The piston rod of a prosthetic knee's cylinder pushes the thigh straight. Design the end piece that joins the rod to its pivot pin.

- Pin: 8 mm, in a fork 16.1 mm wide. The fork's floor is 11 mm from the pin's axis.
- Bearings: two flanged bushes, 10 mm outside, 7.5 mm long including a 1 mm flange of 15 mm diameter.
- Rod: 12 mm, ending in a shoulder and an M8 × 1 stud 8 mm long. Rod and end piece are tightened against each other to 15 N m.
- With the knee fully bent, the cylinder's face comes to 20 mm from the pin's axis.
- Push: 4.5 kN in normal use, 8.4 kN in a stumble.
- Rain and sweat reach it.
- Quantity: five a year.

Space along the rod is the hard limit: 20 mm from pin to cylinder. The eye takes 18.5 mm. Into that go the stud's thread, 9.5 mm deep, and half the bush bore, with 0.7 mm of metal left at the drill's point.

The head is a 10 mm radius ball, which clears the fork's floor by 1 mm at every angle. Flats make it 14 mm wide, so with two flanges it fills 16 mm of the 16.1 mm fork. The flanges stand outside the eye and the chamfers under them are 1 mm deep, so the eye backs the bushes on 8 × 11 mm, or 95 MPa at 8.4 kN.

The push enters through the rod's shoulder, so the neck is 15 mm across and gives the 12 mm rod a full seat. Two flats, 13 mm across and 7 mm long, take the spanner for 15 N m.

Almost every face is round about the rod's axis, so the eye is turned from 42CrMo4, then milled and cross-bored. Paint protects it.

The model, in build123d:

```python
"""Knee rod eye."""

import math
from collections import namedtuple
from build123d import *

Y = Vector(0, 1, 0)
Z = Vector(0, 0, 1)
SIDES = (-1, 1)
Bore = namedtuple("Bore", "at way d depth kind blind sink cone pitch", defaults=("drill", False, None, None, None))
COARSE = {2.5: 0.45, 3: 0.5, 4: 0.7, 5: 0.8, 6: 1, 8: 1.25, 10: 1.5}
LEAD_IN = 0.4
DRILL_POINT = 140
REAM_STOCK = 0.2
PIN_D = 8
Bush = namedtuple("Bush", "bore outside length flange")  # flanged composite bushes
BUSH = Bush(PIN_D, 10, 7.5, 15)
BUSH_WALL = 1
EYE_WIDTH = 14


def bush_seat(width, bush=BUSH):
    """The seat of two flanged bushes, chamfered at both ends for the bend under their flanges."""
    return [Bore((0, s * width / 2, 0), -s * Y, bush.outside, depth, kind, cone=bush.outside + 2 * BUSH_WALL) for s, depth, kind in [(1, width, "ream"), (-1, BUSH_WALL, "cone")]]


Ram = namedtuple("Ram", "bore outside thread floor stroke shut end flats eye foot pulls")
KNEE_RAM = Ram(24, 28, 26, 10, 56, 119, 97.5, 8, 18.5, 14, False)  # the knee's cylinder; only "eye" is used here, the length from the pin's axis to the rod's shoulder
STUD_D = 8
STUD_LENGTH = 8
EYE_R, EYE_NECK_D, EYE_FLAT_END, EYE_SPANNER = 10, 15, -10, (13, 7)  # the neck's flats: across, and long


def rounded(corners):
    """A closed path from corners (x, y) or (x, y, radius). In a path, a point with a radius is reached by an arc, anticlockwise if it is positive."""
    path = []
    for before, corner, after in zip(corners[-1:] + corners[:-1], corners, corners[1:] + corners[:1]):
        if len(corner) == 2:
            path.append(corner)
            continue
        at, radius = Vector(corner[:2]), corner[2]
        back, on = (Vector(before[:2]) - at).normalized(), (Vector(after[:2]) - at).normalized()
        run = radius / math.tan(math.acos(back.dot(on)) / 2)
        start, end = at + back * run, at + on * run
        path += [(start.X, start.Y), (end.X, end.Y, math.copysign(radius, on.cross(back).Z))]
    return path


def face(path, plane=Plane.XY):
    """The face inside a path, on a plane."""
    edges = []
    for start, end in zip(path[-1:] + path[:-1], path):
        a, b = Vector(start[:2]), Vector(end[:2])
        if len(end) == 3:
            bulge = abs(end[2]) - math.sqrt(max(end[2] ** 2 - (b - a).length ** 2 / 4, 0))
            edges.append(Edge.make_three_point_arc(a, (a + b) / 2 + (b - a).normalized().cross(Z) * math.copysign(bulge, end[2]), b))
        elif (b - a).length > 1e-6:
            edges.append(Edge.make_line(a, b))
    return plane * Face(Wire(edges))


def rectangle(x0, x1, y0, y1, radius=0):
    return rounded([(x, y, radius) if radius else (x, y) for x, y in [(x0, y0), (x1, y0), (x1, y1), (x0, y1)]])


def side(y):
    """The plane of x and z at y."""
    return Plane.XZ.offset(-y)


def turned(path):
    return face(path, Plane.XZ)


def pitch_of(bore):
    return bore.pitch or COARSE[bore.d]


def pilot_of(bore):
    """Diameter and depth of the drilled hole under a bore."""
    if bore.kind == "tap":
        return round(bore.d - pitch_of(bore), 2), bore.depth + 2 * pitch_of(bore) * bore.blind
    if bore.kind == "ream":
        return round(bore.d - REAM_STOCK, 1), bore.depth + 0.7 * bore.blind
    return bore.d, bore.depth


def mouth_of(bore):
    """Diameter of the countersink or lead-in at a bore's mouth."""
    return bore.cone or (bore.d + 2 * LEAD_IN if bore.kind in ("ream", "step", "slot") else bore.d)


def cutters(bores):
    """The solids that a list of bores takes away."""
    solids = []
    for bore in bores:
        sink_d, floor = bore.sink or (0, 0)
        pilot, deep = pilot_of(bore)
        path = [(0, 0), (sink_d / 2, 0), (sink_d / 2, floor)] if bore.sink else [(0, 0)]
        path += [(mouth_of(bore) / 2, floor), (bore.d / 2, floor + (mouth_of(bore) - bore.d) / 2), (bore.d / 2, bore.depth)]
        if bore.blind and bore.kind != "flat":
            path += [(pilot / 2, bore.depth), (pilot / 2, deep), (0, deep + pilot / 2 / math.tan(math.radians(DRILL_POINT / 2)))]
        else:
            path += [(0, bore.depth)]
        solids.append(Plane(origin=bore.at, z_dir=bore.way) * Solid.revolve(turned(path), 360, Axis.Z))
    return solids


def eye_outside(ram):
    neck, crown = EYE_NECK_D / 2, EYE_R - 0.5
    return [(neck - 0.5, -ram.eye), (neck, 0.5 - ram.eye), (neck, -math.sqrt(EYE_R ** 2 - neck ** 2)), (EYE_R, 0, EYE_R), (math.sqrt(EYE_R ** 2 - crown ** 2), crown, EYE_R)]


def eye_holes(ram):
    return [Bore((0, 0, -ram.eye), Z, STUD_D, STUD_LENGTH + 1.5, "tap", True, pitch=1), *bush_seat(EYE_WIDTH)]


ram = KNEE_RAM

outside = eye_outside(ram)
with BuildPart() as eye:
    revolve(turned([(0, -ram.eye), *outside, (0, outside[-1][1])]), Axis.Z)
    for s in SIDES:
        extrude(face(rectangle(-2 * EYE_R, 2 * EYE_R, EYE_FLAT_END, 2 * EYE_R), side(s * EYE_WIDTH / 2)), EYE_R, dir=s * Y, mode=Mode.SUBTRACT)
        extrude(face(rectangle(-EYE_R, EYE_R, -ram.eye, EYE_SPANNER[1] - ram.eye), side(s * EYE_SPANNER[0] / 2)), EYE_R, dir=s * Y, mode=Mode.SUBTRACT)
    add(cutters(eye_holes(ram)), mode=Mode.SUBTRACT)

result = eye.part
```
